The rod end of a grapple cylinder needs an oil port with a side branch. Datum: the port's axis, heights from the flat on the tube.

- The boss is welded into a round recess of 36 mm in the tube, over a 12 mm hole.
- A G 1/2 hose elbow screws in from the top. Its stud is 14 mm long and seals on a machined face of 34 mm.
- An 8 mm pilot pipe is welded in from one side, its axis at height 14 and its end 13 mm from the port's axis.

Pressure is 350 bar, with a hose tugging at the elbow. It sits under the barrel, in dirt. 120 pieces a year.

Stacking decides the height. The pipe enters low, at 14 mm, and the elbow's thread must stay above its oil way. With 17 mm of thread from the top, a 34 mm boss puts the thread's end at 17 mm, just over the 4 mm branch hole, which reaches up to 16 mm.

I turn it from S355 bar, so the sealing face comes out smooth and square to the thread, and it welds readily to the tube. The outside is 35 mm. That drops into the 36 mm recess with 0.5 mm all round, and a 0.5 mm chamfer leaves exactly the 34 mm face that the seal needs.

Beside the thread the wall is 7 mm and bears about 74 MPa at 350 bar. The core is drilled 19 mm right through. The pipe's socket, 8.2 mm wide, stops 3.5 mm short of the core, so the pipe has a shoulder to stand on.

CAD program (CadQuery, mm):

```python
"""Port boss."""

import cadquery as cq

PLAY = 0.5  # all round the boss in its recess; also the chamfer at its top
PORT_THREAD_L = 17
G_HALF = (20.955, 1.814)
PORT_BOSS_D = 36
PORT_BOSS_H = 34
PIPE_D = 8
PIPE_BOSS_SEAT = (13, 14)

PIPE_SEAT_D, PORT_BOSS_R = PIPE_D + 0.2, PORT_BOSS_D / 2 - PLAY

# Threads are plain, at their major diameter.
major, pitch = G_HALF
core = round(2 * (major - pitch)) / 2

boss = (
    cq.Workplane("XY")
    .circle(PORT_BOSS_R)
    .extrude(PORT_BOSS_H)
    .faces(">Z")
    .edges()
    .chamfer(PLAY)
    .faces(">Z")
    .workplane()
    .cboreHole(core, major, PORT_THREAD_L)
)

# Pipe seat with its drill point, and the port from it into the bore
seat_x, seat_z = PIPE_BOSS_SEAT
pipe_seat = (
    cq.Workplane("XZ", origin=(0, 0, seat_z))
    .polyline([
        (PORT_BOSS_R, 0),
        (PORT_BOSS_R, PIPE_SEAT_D / 2),
        (seat_x, PIPE_SEAT_D / 2),
        (seat_x - 0.3 * PIPE_SEAT_D, 0),
    ])
    .close()
    .revolve(360, (0, 0, 0), (1, 0, 0))
)
port = cq.Workplane("YZ", origin=(PORT_BOSS_R, 0, seat_z)).circle(4 / 2).extrude(-10)

result = boss.cut(pipe_seat).cut(port)
```
